Two gripper jaws are swung by one cross pin, and this piece carries that pin on the end of a piston rod. Measured in mm from the rod's shoulder, z forward:

- Rod end: spigot 4.96 x 1. An M3 screw comes out of it and ends at z 5.1.
- Cross pin: hardened, 3.18 x 19.05, square to the rod at z 9.85, standing out equally on both sides and fixed here.
- Jaws: their inner faces lie 4.8 either side of the rod's axis. Each has a fork for one end of the pin.
- Loads at 10 bar: 285 N pushing and 235 N pulling, shared by the forks. With the jaws open at 14° the forks also twist this piece about the rod with 0.6 N m, and the rod can't resist that.
- Room: a round cup of 16 behind z 3.5, a mouth of 22.2 ahead of it.
- Greased for life; 100 needed each year.

The rod can turn, so the 0.6 N m of twist has to go into the jaws. I make the piece a flat block, 9.3 mm thick, between jaw faces 9.6 mm apart. With 0.15 mm on each side it slides freely, yet it can't turn far enough for the pin to leave the forks.

The flats rub, so the block is milled from 16MnCr5, case-hardened to 58 HRC at flats and pin hole and ground there. The M3 thread stays soft so that it won't crack.

It is 13 mm wide with 1 mm corners, which turn in a 15.2 mm circle and clear the 16 mm cup. A 5 mm recess, 1.2 mm deep, fits over the spigot so that the block seats on the shoulder. The screw then has 3.9 mm of thread, and about 1.5 mm of metal separates its drilled hole from the pin.

The pin is pressed into a 3.17 mm hole and stands out 4.9 mm on each side. The block is 14 mm long.

The part in OpenSCAD (millimetres):

```openscad
// Driver.

$fn = 96;
eps = 0.01;

LEAD = 0.3;  // lead-in chamfer
M3 = [3, 0.5, 2.5];
PIN_PRESS = 3.17;
SPIGOT_BORE = 5;
SPIGOT_L = 1;
// its flats run between the jaws, so the pin can't twist out of their forks
DRIVER_T = 9.3;
DRIVER_W = 13;
DRIVER_R = 1;
DRIVER_L = 14;
DRIVE_PIN_Z = 9.85;
DRIVER_RECESS = SPIGOT_L + 0.2;
DRIVER_THREAD = 5.9;
DRIVER_DRILLED = 6.8;

// A blind tapped hole, down from the origin.
module tapped(thread, depth, drilled) {
    translate([0, 0, -depth])
        cylinder(d = thread[0], h = depth + eps);
    translate([0, 0, -drilled])
        cylinder(d = thread[2], h = drilled + eps);
}

// A hole with a lead-in, down from the origin.
module bored(d, depth, lead = LEAD) {
    translate([0, 0, -depth])
        cylinder(d = d, h = depth + eps);
    translate([0, 0, -lead])
        cylinder(r1 = d / 2, r2 = d / 2 + lead + eps, h = lead + eps);
}

module driver() {
    difference() {
        linear_extrude(DRIVER_L)
            offset(r = DRIVER_R)
                square([DRIVER_T - 2 * DRIVER_R, DRIVER_W - 2 * DRIVER_R], center = true);
        rotate([180, 0, 0]) {
            bored(SPIGOT_BORE, DRIVER_RECESS);
            tapped(M3, DRIVER_THREAD, DRIVER_DRILLED);
        }
        translate([DRIVER_T / 2, 0, DRIVE_PIN_Z])
            rotate([0, 90, 0])
                bored(PIN_PRESS, DRIVER_T + eps);
    }
}

driver();
```
